This plate closes the hub of a six-rotor drone from below and carries its payload. Datum: hub centre, nose toward -y. 100 are needed a year.

- Six arm clamps, at 0, 60, 120 degrees and so on, rest on it. Each is 40 mm wide, with its outer face at radius 130 mm and its inner end at 81 mm. M3 threads lie at radii 85.5 and 125.5 mm, 15.5 mm either side of the arm's centre line.
- At radius 120.5 mm on each centre line, a screw with a 5.7 mm head seats on the clamp. It must come out with the plate in place.
- Two 6 mm posts with M3 threads stand at x = ±15, y = -136 mm.
- A 19 mm wide camera and its holder need the centre line clear from the nose back to y = -119 mm.
- Side walls between the arms stand 119.5 mm from the centre.
- Payload: 85 N, on M3 screws in a central 30.5 mm square.
- The clamps' undersides are 8 mm above the ground.

The payload sets the thickness. If only a strip 60 mm wide carried 85 N across the 162 mm between opposite clamps, 2 mm of glass-epoxy would see 85 x 162 / 4 / 40 = 86 MPa, well inside what the laminate bears. With button heads 1.65 mm high, 2 mm also leaves 4.3 mm above the ground.

The plate is flat, so it is drilled and routed from sheet with no tooling of its own. Its outline makes a 51 mm lobe over each 40 mm clamp and draws in to 119.5 mm at the side walls. Screw holes are 3.2 mm. Over the clamps, the outermost lie 4.5 mm from the edge, which leaves 2.9 mm of laminate. Six wells of 6.5 mm pass the 5.7 mm heads, so those screws seat on the clamps and not on the plate.

The nose notch is 22 mm wide and 23 mm deep, 1.5 mm wider than the camera on each side. Two 14 mm slots lie behind it.

CAD program (CadQuery, mm):

```python
"""Lower deck. It goes on after the side blocks and carries no wiring, so it comes off alone when the hub is opened."""

import math
import cadquery as cq

ARM_ANGLES = (120, 240, 60, 300, 180, 0)
FACE_R = 130  # outer faces of the root clamps
DECK_T = 2
M3_CLEAR = 3.2
LOBE_W, LOBE_FILLET = 51, 4
WAIST_R, WAIST_L, WAIST_FILLET = 119.5, 67, 15
TIP_Y, TIP_W, TIP_ROOT_W, TIP_FILLET = 140, 53, 77, 4
NOTCH_FILLET = 2
LOWER_NOTCH_W, LOWER_NOTCH_DEPTH, LOWER_NOTCH_FILLET = 22, 23, 5  # room for a 19 mm camera and its holder
STACK_PITCH = 30.5  # standard flight controller pattern, M3
TIP_HOLE_Y, POST_X, TIP_HOLE_X = 136, 15, 25
NOSE_HOLE_YS = (-105, -126)
NOSE_SLOT_X, NOSE_SLOT_Y, NOSE_SLOT_L, NOSE_SLOT_W = 3, -107.5, 14, 3.2
LOCATOR_WELL = 6.5  # passes the head of a locating screw through the lower deck
CLAMP_L = 49
CLAMP_SCREW_X = 4.5
CLAMP_SCREW_Y = 15.5
LOCATOR_X = -9.5  # from the clamp's outer face; the screw that locates the arm's tube goes in here from below


def turned(x, y, angle):
    """The point x, y, turned about the hub's centre."""
    c, s = math.cos(math.radians(angle)), math.sin(math.radians(angle))
    return x * c - y * s, x * s + y * c


def square(pitch, y=0):
    return [(i * pitch / 2, y + j * pitch / 2) for i in (-1, 1) for j in (-1, 1)]


def at_arms(points):
    """Points of one root clamp, at all six arms."""
    return [turned(FACE_R + x, y, angle) for angle in ARM_ANGLES for x, y in points]


CLAMP_SCREWS = [(x, y) for x in (-CLAMP_SCREW_X, CLAMP_SCREW_X - CLAMP_L) for y in (-CLAMP_SCREW_Y, CLAMP_SCREW_Y)]
POSTS = [(-POST_X, -TIP_HOLE_Y), (POST_X, -TIP_HOLE_Y)]
DECK_SCREWS = at_arms(CLAMP_SCREWS) + POSTS
TIP_HOLES = [(i * x, y) for i in (-1, 1) for x, y in ((TIP_HOLE_X, -TIP_HOLE_Y), (TIP_HOLE_X, TIP_HOLE_Y), (POST_X, TIP_HOLE_Y))]
LOCATORS = at_arms([(LOCATOR_X, 0)])
LOWER_HOLES = {
    M3_CLEAR: DECK_SCREWS + TIP_HOLES + square(STACK_PITCH) + [(i * STACK_PITCH / 2, y) for i in (-1, 1) for y in NOSE_HOLE_YS],
    LOCATOR_WELL: LOCATORS,
}


def rounded_plate(corners, thickness):
    """A plate through corners (x, y, radius)."""
    plate = cq.Workplane("XY").polyline([corner[:2] for corner in corners]).close().extrude(thickness)
    for x, y, radius in corners:
        if radius:
            plate = plate.edges(cq.selectors.NearestToPointSelector((x, y, thickness / 2))).fillet(radius)
    return plate


def waist_corners():
    """The edge between two arms, for a side that faces +x."""
    x, y = turned(FACE_R, -LOBE_W / 2, 30)
    return [(x, -y, LOBE_FILLET), (WAIST_R, -WAIST_L / 2, WAIST_FILLET), (WAIST_R, WAIST_L / 2, WAIST_FILLET), (x, y, LOBE_FILLET)]


def deck_outline(notch):
    """notch: the corners of the nose notch's right half, from the middle outward."""
    root_y = (FACE_R - TIP_ROOT_W / 2 * math.cos(math.radians(60))) / math.sin(math.radians(60))
    tip = [(TIP_ROOT_W / 2, root_y, WAIST_FILLET), (TIP_W / 2, TIP_Y, TIP_FILLET)]
    sides = [(*turned(x, y, angle), r) for angle in (-30, 30) for x, y, r in waist_corners()]
    right = notch + [(x, -y, r) for x, y, r in reversed(tip)] + sides + tip
    return right + [(-x, y, r) for x, y, r in reversed(right)]


notch = [(LOWER_NOTCH_W / 2, LOWER_NOTCH_DEPTH - TIP_Y, LOWER_NOTCH_FILLET), (LOWER_NOTCH_W / 2, -TIP_Y, NOTCH_FILLET)]
deck = rounded_plate(deck_outline(notch), DECK_T)
for d, places in LOWER_HOLES.items():
    holes = cq.Workplane("XY").pushPoints(places).circle(d / 2).extrude(DECK_T)
    deck = deck.cut(holes)
slots = (
    cq.Workplane("XY")
    .pushPoints([(-NOSE_SLOT_X, NOSE_SLOT_Y), (NOSE_SLOT_X, NOSE_SLOT_Y)])
    .slot2D(NOSE_SLOT_L, NOSE_SLOT_W, 90)
    .extrude(DECK_T)
)
deck = deck.cut(slots)

result = deck
```
